The hub of a camera head's pan arm joins the drive below to the arm behind, and houses the drive's electronics.

Heights are from the hub's lower edge, distances from the pan axis. The drive has a collar 120 mm across and 12 high, starting at 0, with M4 threads for radial screws every 60 degrees except towards the arm. The threads are at half its height. It rises from a shoulder 137 mm across, on which the hub stands, and carries a plate 117 mm across and 3 thick with the driver board. The arm's spigot is 58 mm wide and 54 high, from 8 to 62 mm up. It enters from behind, from 160 to 135 mm, and is bonded.

A technician needs an opening of at least 55 × 100 mm from above, with a lid. Room is needed for three 12 mm sockets on the left and one in front. Two of the left ones share a flange, held by two M3 screws set diagonally, 46 mm apart lengthwise and 22 mm in height.

The arm brings 95 N m of overturning and 28 N m of torque. The head works in rain, and its weight matters. We build 12 a year.

A round seat below, a rectangular socket behind and a light box between them suit a hollow casting. Milling it from solid would mean reaching under the roof and skirt. I use investment-cast A356 with 2.5 mm walls. The openings below, behind and on top also support the core.

Only the fits are milled. The collar's seat is 120.06 mm across, with sunk holes for five radial M4 screws. The arm's socket leaves 0.1 mm all round for adhesive. Its top and bottom faces take 95 / 0.054 = 1.8 kN in shear; over 58 × 25 mm each, that is 1.2 MPa.

A skirt 135 mm across surrounds the seat, and the box above it narrows to 100 mm. The top opening is 60 × 114 mm. Six cast bosses beside it take M3 lid screws, leaving a flat rim for a gasket. The sockets get 12.2 mm holes, and the flange two M3 threads in cast bosses. The casting is tumbled and painted, with the fits and threads masked.

CAD program (FreeCAD, mm):

```python
"""Pan cover. The hub of the pan arm: a skirt over the motor, and a box for its driver and the sockets.

The origin lies on the floor under the pan axis: the hub's lower edge is at z = 447, and the arm enters from -y.
"""

import math
import FreeCAD as App
import Part
from FreeCAD import Vector

PAN_FACE = 383
WALL, GLUE, SEAT_PLAY, SEAT_STOCK = 2.5, 0.1, 0.03, 1
LAP_L, PRINT_L = 25, 12  # a bonded lap; what a core stands out of its casting
BARREL_R, COLLAR_D, COLLAR_H, SHELL_SEAT = 68, 120, 12, 3.5
PAN_COLLAR = 64  # where the shell's seat begins
PAN_SCREWS = (30, 150, 210, 270, 330)  # angles of the shell's radial screws
HUB_W, HUB_FRONT, HUB_TOP, ELBOW_Y, ELBOW_W = 100, 42, 514, -160, 68
SKIRT_Z = PAN_FACE + PAN_COLLAR
LID_SCREWS = [(x, y) for x in (-36, 36) for y in (24, -32, -88)]
HUB_MOUTH = (-30, 30, -86, 28, 8)
PANEL_AT, VIDEO_AT, OUTLET_AT = (-HUB_W / 2, 4, 488), (-HUB_W / 2, -68, 494), (-28, HUB_FRONT, 494)
THREADS = {3: (0.5, 3.4, 5.5), 4: (0.7, 4.5, 7)}  # pitch, clearance hole, head
X, Y, Z = Vector(1, 0, 0), Vector(0, 1, 0), Vector(0, 0, 1)
SIDES = (-1, 1)


def radial(angle):
    return Vector(math.cos(math.radians(angle)), math.sin(math.radians(angle)), 0)


def outline(points, r=0):
    """A polygon through (u, v) or (u, v, corner radius)."""
    corners = []  # start, middle and end of each corner's arc
    for before, here, after in zip(points[-1:] + points, points, points[1:] + points[:1]):
        p = Vector(here[0], here[1], 0)
        radius = here[2] if len(here) > 2 else r
        if radius:
            a = (Vector(before[0], before[1], 0) - p).normalize()
            b = (Vector(after[0], after[1], 0) - p).normalize()
            half = a.getAngle(b) / 2
            tangent = radius / math.tan(half)
            middle = p + (a + b).normalize() * (radius / math.sin(half) - radius)
            corners.append((p + a * tangent, middle, p + b * tangent))
        else:
            corners.append((p, None, p))
    edges = []
    for (start, middle, end), following in zip(corners, corners[1:] + corners[:1]):
        if middle is not None:
            edges.append(Part.Arc(start, middle, end).toShape())
        edges.append(Part.LineSegment(end, following[0]).toShape())
    return Part.Face(Part.Wire(edges))


def oblong(u0, u1, v0, v1, r=0):
    return outline([(u0, v0), (u1, v0), (u1, v1), (u0, v1)], r)


def upright(face):
    """Turns a face drawn in x-y into x-z."""
    return face.rotated(Vector(0, 0, 0), X, 90)


def prism(face, axis, lo, hi):
    """Extrudes a face drawn in x-z or x-y along the third axis."""
    if axis == "y":
        face = upright(face)
    way = {"y": Y, "z": Z}[axis]
    return face.translated(way * lo).extrude(way * (hi - lo))


def cushion(face, lo, hi, r):
    """A prism whose end faces have rounded edges."""
    body = prism(face, "z", lo, hi)
    rims = [e for e in body.Edges if abs(e.CenterOfMass.z - (lo + hi) / 2) > 1]
    return body.makeFillet(r, rims)


def rod(points, along, d, length):
    return [Part.makeCylinder(d / 2, length, Vector(*p), along) for p in points]


def tapped(points, along, m, depth, blind=True):
    """A thread so deep; a blind one is drilled three pitches deeper."""
    pitch = THREADS[m][0]
    holes = rod(points, along, m, depth)
    if blind:
        holes += rod(points, along, m - pitch, depth + 3 * pitch)
    return holes


def counterbored(points, along, m, depth, seat):
    return rod(points, along, THREADS[m][2] + 1, seat) + rod(points, along, THREADS[m][1], depth)


def shell_screws(origin, angles, collar=COLLAR_D):
    """Sunk holes for the screws that hold a drive's collar, round that origin; angles count from -x."""
    holes = []
    for angle in angles:
        out = -radial(angle)
        holes += counterbored([origin + out * (collar / 2 + SHELL_SEAT + 11)], -out, 4, SHELL_SEAT + 12, 11)
    return holes


def barrel(profile):
    section = outline([(0, profile[0][1]), *profile, (0, profile[-1][1])])
    return upright(section).revolve(Vector(0, 0, 0), Z, 360)


def hub_plan(wall):
    start = [(ELBOW_W / 2 + 1, ELBOW_Y + LAP_L + 2)] if wall else [(ELBOW_W / 2, ELBOW_Y - 10), (ELBOW_W / 2, ELBOW_Y + 18, 30)]
    half = [*start, (HUB_W / 2 - wall, -104, 30), (HUB_W / 2 - wall, HUB_FRONT - wall, 10 - wall)]
    return outline(half + [(-p[0], *p[1:]) for p in reversed(half)], 3 if wall else 0)


def elbow_lap(grow):
    return oblong(-29 - grow, 29 + grow, 455 - grow, 509 + grow, 6 + grow)


def panel_screws():
    return [Vector(*PANEL_AT) + Vector(0, side * 23, side * 11) for side in SIDES]


def pan_cover_skin():
    skin = cushion(hub_plan(0), SKIRT_Z + 3, HUB_TOP, 5)
    skin = skin.cut(Part.makeBox(2 * HUB_W, 20, HUB_TOP + 1 - SKIRT_Z, Vector(-HUB_W, ELBOW_Y - 20, SKIRT_Z)))
    skirt = barrel([(BARREL_R - 0.5, SKIRT_Z), (BARREL_R - 0.5, SKIRT_Z + 13, 4), (58, SKIRT_Z + 20, 4)])
    return skin.fuse(skirt).removeSplitter()


def pan_cover_core():
    bore = COLLAR_D / 2 - SEAT_STOCK
    core = cushion(hub_plan(WALL), SKIRT_Z + 3 + WALL, HUB_TOP - WALL, 5 - WALL)
    core = core.cut(rod([(0, 0, SKIRT_Z)], Z, COLLAR_D + 10, COLLAR_H + 1))  # the seat runs all round
    core = core.fuse(barrel([(bore, SKIRT_Z - PRINT_L), (bore, SKIRT_Z + COLLAR_H + 4.5, 1)]))
    core = core.fuse(prism(elbow_lap(-SEAT_STOCK), "y", ELBOW_Y - PRINT_L, ELBOW_Y + LAP_L + 6))
    core = core.fuse(prism(oblong(*HUB_MOUTH), "z", HUB_TOP - 8, HUB_TOP + PRINT_L)).removeSplitter()
    core = core.cut(rod([(*p, HUB_TOP) for p in LID_SCREWS], -Z, 8, 11))
    return core.cut(rod(panel_screws(), X, 8, 6))


part = pan_cover_skin().cut(pan_cover_core())
part = part.cut(rod([(0, 0, SKIRT_Z)], Z, COLLAR_D + 2 * SEAT_PLAY, COLLAR_H + 1.5))
part = part.cut(prism(elbow_lap(GLUE), "y", ELBOW_Y, ELBOW_Y + LAP_L + 3))
part = part.cut(tapped([(*p, HUB_TOP) for p in LID_SCREWS], -Z, 3, 7))
part = part.cut(shell_screws(Vector(0, 0, SKIRT_Z + COLLAR_H / 2), PAN_SCREWS))
part = part.cut(rod([Vector(*PANEL_AT) + Y * (side * 11) for side in SIDES] + [VIDEO_AT], X, 12.2, WALL + 1))
part = part.cut(tapped(panel_screws(), X, 3, 6, blind=False))
part = part.cut(rod([OUTLET_AT], -Y, 12.2, WALL + 1))

result = part.removeSplitter()
Part.show(result)
```
